We need the moving part of a three-position reversing switch: forward, off and reverse, 45 degrees apart. It sits under a toy's body plate and a child works it with one finger, pushing up to 20 N.

From the pivot on the plate's underside, depths downward, angles anticlockwise from the rear as seen from above, lever pointing to the rear at off:
- Pivot pillar, 4.2 mm across, down to 7.6 mm.
- Two bronze wipers, 0.1 mm thick with a 1.2 mm hole, centred 3.9 mm from the pivot at 135 and 315 degrees. They lie square to the radius, and beside the hole they are 3 mm wide over a length of 1.6 mm. They are mounted 5.8 mm deep, press on contacts at 7.6 mm, and must stay square but free to bow slightly.
- Two stop posts, 3.2 mm across, 8.8 mm out at 71 degrees to each side of the rear.
- A sprung pip at 18 degrees, 4.2 to 5.8 mm deep, with a square corner pointing at the pivot, 5.9 mm from it.
- A well 14.6 mm wide; its rear wall ends 11 mm out, with its top 4.2 mm deep.

The factory can spare one small bench operation here. 30,000 a year.

A rotor and a finger arm in one ABS moulding keep the wipers and the finger in step. The rotor is 13.4 mm across and 1.8 mm thick, which fits the well. Three square notches, 45 degrees apart in its rim, take the pip, so each position clicks.

The arm is 4.5 mm wide, which brings it against the stop posts at exactly 45 degrees. It is 3 mm thick and runs above the rear wall to 16 mm, where it turns down as a tab for the finger. At a stop, 20 N bends it with 20 x 8.1 / 10 = 16 MPa, well within ABS.

Each wiper sits on a 1.1 mm stud, beside a ridge that keeps it square. The one bench operation is heat-staking: the stud's end is formed into a 2 mm head that stays 0.05 mm clear of the strip, so the wiper can bow and share its pressure between both arms. The bore is 4.4 mm, free on the pillar.

The model, in OpenSCAD:

```openscad
// Switch lever.

$fn = 96;
eps = 0.01;

DRAFT = 1;
FLOAT = 0.2;  // end float and running play
SWITCH_THROW = 45;
SWITCH_PILLAR_D = 4.2;
ROTOR_D = 13.4;
ROTOR_HUB_D = 6.8;
ROTOR_FACE = -5.8;
ROTOR_THICK = 1.8;
LEVER_WIDE = 4.5;
LEVER_LONG = 16;
LEVER_THICK = 3;
LEVER_TAB = 1.8;
LEVER_TAB_LOW = -7.5;
LEVER_LOW = ROTOR_FACE + ROTOR_THICK;
TRACK_R = 5.5;
CLICK_ANGLE = 18;
CLICK_R = 5.9;
CLICK_HALF = 1;
WIPER_ANGLES = [135, 315];
WIPER_R = TRACK_R * cos(SWITCH_THROW);
WIPER_STRIP = 0.1;
WIPER_PEG_D = 1.1;
// the wiper is wider beside its hole, and free to bow under the stake's head
WIPER_WAIST = [1.6, 3];
STAKE_D = 2;
STAKE_HIGH = 0.5;
STAKE_GAP = 0.05;

function slope(high, angle = DRAFT) = abs(high) * tan(angle);

// Round boss, d across at z0 and narrowing toward z1.
module post(d, z0, z1, taper = DRAFT) {
    high = abs(z1 - z0);
    translate([0, 0, z0])
        rotate([z1 > z0 ? 0 : 180, 0, 0])
            cylinder(h = high, d1 = d, d2 = d - 2 * slope(high, taper));
}

// A rib or block, to size at z0 and narrowing toward z1.
module pad(x0, x1, y0, y1, z0, z1) {
    high = abs(z1 - z0);
    long = abs(x1 - x0);
    wide = abs(y1 - y0);
    inset = 2 * slope(high);
    translate([(x0 + x1) / 2, (y0 + y1) / 2, z0])
        rotate([z1 > z0 ? 0 : 180, 0, 0])
            linear_extrude(height = high, scale = [1 - inset / long, 1 - inset / wide])
                square([long, wide], center = true);
}

// The square corner of the notches, pointing at the pivot from +x.
module click_vee(reach) {
    polygon([
        [CLICK_R, 0],
        [CLICK_R + CLICK_HALF, -CLICK_HALF],
        [reach, -CLICK_HALF],
        [reach, CLICK_HALF],
        [CLICK_R + CLICK_HALF, CLICK_HALF]
    ]);
}

module rotor() {
    difference() {
        post(ROTOR_D, LEVER_LOW, ROTOR_FACE);
        for (throw = [-SWITCH_THROW, 0, SWITCH_THROW])
            rotate([0, 0, CLICK_ANGLE + throw])
                translate([0, 0, ROTOR_FACE - eps])
                    linear_extrude(height = ROTOR_THICK + 2 * eps)
                        click_vee(ROTOR_D);
    }
}

// The lever with the heads of its two studs formed over the wipers.
module switch_lever() {
    neck = ROTOR_FACE - WIPER_STRIP - STAKE_GAP;
    half = LEVER_WIDE / 2;
    ridge = 0.8;
    ridge_high = 0.6;

    difference() {
        union() {
            rotor();
            post(ROTOR_HUB_D, LEVER_LOW, 0);
            pad(0, LEVER_LONG, -half, half, LEVER_LOW, LEVER_LOW + LEVER_THICK);
            pad(LEVER_LONG - LEVER_TAB, LEVER_LONG, -half, half, LEVER_LOW, LEVER_TAB_LOW);

            // each wiper sits on a stud, beside a ridge that keeps it square
            for (angle = WIPER_ANGLES)
                rotate([0, 0, angle]) {
                    translate([WIPER_R, 0, 0]) {
                        post(WIPER_PEG_D, ROTOR_FACE + eps, neck - eps, 0);
                        post(STAKE_D, neck, neck - STAKE_HIGH, 0);
                    }
                    translate([
                        WIPER_R + (WIPER_WAIST[1] + FLOAT / 2 - ridge) / 2,
                        -WIPER_WAIST[0] / 2,
                        ROTOR_FACE - ridge_high
                    ])
                        translate([ridge / 2, 0, 0])
                            cube([ridge, WIPER_WAIST[0], ridge_high + eps]);
                }
        }
        post(SWITCH_PILLAR_D + FLOAT, ROTOR_FACE - eps, eps, 0);
    }
}

switch_lever();
```
